Two control wires, one each side of a servo's output, need a common lever. Allow for 0.6 mm wire at 4.0, 5.3 or 6.6 mm from the axis, on both sides in one line.

The output ends in an acetal spline with 21 round serrations, 3.0 mm over crests, 2.7 mm in roots and 2.2 mm long; the case starts 2.25 mm below its tip. The builder presses the lever on by hand and secures it with a 1.2 mm screw, head 2.4 mm. At stall the servo gives 9.1 mN m, which may all go to one wire. It is used dry. We need 200,000 a year.

With all the torque on one wire, the outer hole sees 9.1 / 6.6 = 1.4 N. I choose injection-moulded PA6, which gives a light, tough arm and a finished socket in one shot.

Bending grows toward the hub, so each arm tapers from the 4.25 mm hub to a tip of 0.95 mm radius. At 0.8 mm thick it is about 3.5 mm wide beside the hub, where 1.4 N × 4.5 mm gives about 4 MPa. A parallel arm of that width would only add mass at the tips.

The span is 15 mm, leaving 0.58 mm beyond the outer holes. All six holes are 0.65 mm, for free turning of the wire. The socket is 1.6 mm deep and 0.04 mm larger than the spline, so it goes on by hand. Its 0.6 mm floor has a 1.3 mm hole for the screw.

The part in build123d (millimetres):

```python
"""Double horn, drawn upside down: on the servo its socket faces down and the arm lies on top."""

import math
from build123d import *

LEAD_IN = 0.1
SPLINE_D = 3
SPLINE_ROOT_D = 2.7
SPLINE_TEETH = 21
SPLINE_CREST = 0.33  # half the width of a tooth's round crest, in pitches
HUB_D = 4.25  # wide enough to go round the spline
HUB_H, SOCKET_DEPTH, SPLINE_PLAY, HORN_HOLE_D = 2.2, 1.6, 0.04, 1.3
ARM_T = 0.8
ARM_TIP_R = 0.95
ARM_EDGE_R = 0.15
LINK_RADII, LINK_D = (4, 5.3, 6.6), 0.65
DOUBLE_END = 7.5
UP = (Align.CENTER, Align.CENTER, Align.MIN)


def level(z):
    return Plane.XY.offset(z)


def polar(radius, angle):
    return radius * math.cos(angle), radius * math.sin(angle)


def spline_outline(play=0):
    """The 21-tooth serration that the output and the horn share."""
    tip_r, root_r, step = (SPLINE_D + play) / 2, (SPLINE_ROOT_D + play) / 2, 2 * math.pi / SPLINE_TEETH
    flank_r = root_r + (tip_r - root_r) * (1 - 2 * SPLINE_CREST)
    with BuildSketch(mode=Mode.PRIVATE) as spline:
        with BuildLine():
            for k in range(SPLINE_TEETH):
                ThreePointArc(polar(flank_r, (k - SPLINE_CREST) * step), polar(tip_r, k * step), polar(flank_r, (k + SPLINE_CREST) * step))
                ThreePointArc(polar(flank_r, (k + SPLINE_CREST) * step), polar(root_r, (k + 0.5) * step), polar(flank_r, (k + 1 - SPLINE_CREST) * step))
        make_face()
    return spline.sketch


def horn(arm, holes):
    """An arm, flat on z = 0, with its hub and the socket for the spline above it."""
    with BuildPart() as part:
        extrude(arm, ARM_T)
        Cylinder(HUB_D / 2, HUB_H, align=UP)
        fillet(part.edges().group_by(Axis.Z)[-1], ARM_EDGE_R)
        with BuildSketch(level(HUB_H)):
            add(spline_outline(SPLINE_PLAY))
        extrude(amount=-SOCKET_DEPTH, mode=Mode.SUBTRACT)
        with Locations((0, 0, HUB_H)):
            CounterSinkHole(HORN_HOLE_D / 2, SPLINE_D / 2 + LEAD_IN, HUB_H, 90)
        with Locations([(x, 0) for x in holes]):
            Hole(LINK_D / 2)
    return part.part


reach = DOUBLE_END - ARM_TIP_R
tangent = math.acos((HUB_D / 2 - ARM_TIP_R) / reach)
at_hub, at_tip = Vector(polar(HUB_D / 2, tangent)), Vector(reach, 0) + Vector(polar(ARM_TIP_R, tangent))
with BuildSketch() as arm:
    with BuildLine():
        RadiusArc((0, HUB_D / 2), at_hub, HUB_D / 2)
        Line(at_hub, at_tip)
        RadiusArc(at_tip, (DOUBLE_END, 0), ARM_TIP_R)
        mirror(about=Plane.XZ)
        mirror(about=Plane.YZ)
    make_face()

result = horn(arm.sketch, [side * r for side in (-1, 1) for r in LINK_RADII])
```
